- Hangs from a lug and sets the lowest positions of a floating screwdriver and of the nozzle below it.
- All heights are measured down from the lug's underside, which has an M4 thread 10 deep.
- A 3.2 thick M4 nut under the lug seats a spring, 5.2 inside, that reaches down to 25.
- Driver bracket: 25 to 35 down, hole 4.5; must rest at 35 and rise 6 freely.
- Nozzle's eye: 78 to 86 down, hole 4.5; rises up to 12. Its rest must be adjustable, with a washer 0.8 and a lock nut 5 high.
- Load: up to 30 N of weight and spring force.
- Indoors, beside a vacuum nozzle that must stay clean.
- One per machine, 300 a year.

Both brackets slide past this rod, so it must be smooth and must not rust. I turn it from drawn 6 mm stainless 303 and passivate it.

The 6 mm bar is left standing as a collar from 35 to 65 mm down. The driver bracket rests on its upper shoulder. Outside the 4.5 mm hole that ring has 12 mm², so 30 N presses with 2.4 MPa. The collar's lower end stays 1 mm above the eye at its highest.

Above and below, the stems are 4 mm, which passes the holes and the spring. The upper stem has 14 mm of M4 thread for lug and nut, and the lower one 9 mm for the adjusting nut.

A rod that is round all along gives a spanner no hold, so it can turn in the lug with either nut. The collar therefore has two flats, 5 mm across and 8 mm long, from 46 to 54 mm down, milled before the rod is passivated. Above and below them 11 mm of the collar stay round, so both its shoulders are whole, and neither bracket reaches the flats.

The rod is 101 mm long and slim, so the stems are turned in short lengths close to the collet; otherwise they bend away from the tool.

The model, in FreeCAD:

```python
"""Limit rod. The driver bracket rests on its collar, under the spring on its upper stem; the nut on its lower stem sets the nozzle's height to the bit. The lug's underside is at z = 68, and z points up."""

import FreeCAD as App
import Part
from FreeCAD import Vector

UP = Vector(0, 0, 1)
LEAD_IN = 0.5
HOUSING_Z = (68, 126)
FLOAT = 6
DRIVER_Z = (43, 147)
DRIVER_PLATE_Z = (33, DRIVER_Z[0])
NOZZLE_EYE_Z = (-18, -10)


def shaft(profile):
    """A solid of (radius, z) corners about the z axis."""
    corners = [(0, profile[0][1]), *profile, (0, profile[-1][1]), (0, profile[0][1])]
    face = Part.Face(Part.makePolygon([Vector(r, 0, z) for r, z in corners]))
    return face.revolve(Vector(0, 0, 0), UP, 360)


ROD_THREAD, ROD_END_THREAD = (HOUSING_Z[0] - 6, HOUSING_Z[0] + 8), (NOZZLE_EYE_Z[0] - 7, NOZZLE_EYE_Z[0] + 2)
ROD_D, STEM_D, ROD_COLLAR = 6, 4, (NOZZLE_EYE_Z[1] + 2 * FLOAT + 1, DRIVER_PLATE_Z[0])
FLATS_AF, FLATS_Z = 5, (HOUSING_Z[0] - 54, HOUSING_Z[0] - 46)  # a spanner holds the rod here while either nut is turned

r, top, end = STEM_D / 2, ROD_THREAD[1], ROD_END_THREAD[0]
rod = shaft([(r - LEAD_IN, top), (r, top - LEAD_IN), (r, ROD_COLLAR[1]), (ROD_D / 2, ROD_COLLAR[1]), (ROD_D / 2, ROD_COLLAR[0]), (r, ROD_COLLAR[0]), (r, end + LEAD_IN), (r - LEAD_IN, end)])
for x in (-FLATS_AF / 2 - ROD_D, FLATS_AF / 2):
    rod = rod.cut(Part.makeBox(ROD_D, ROD_D, FLATS_Z[1] - FLATS_Z[0], Vector(x, -ROD_D / 2, FLATS_Z[0])))

result = rod
Part.show(result)
```
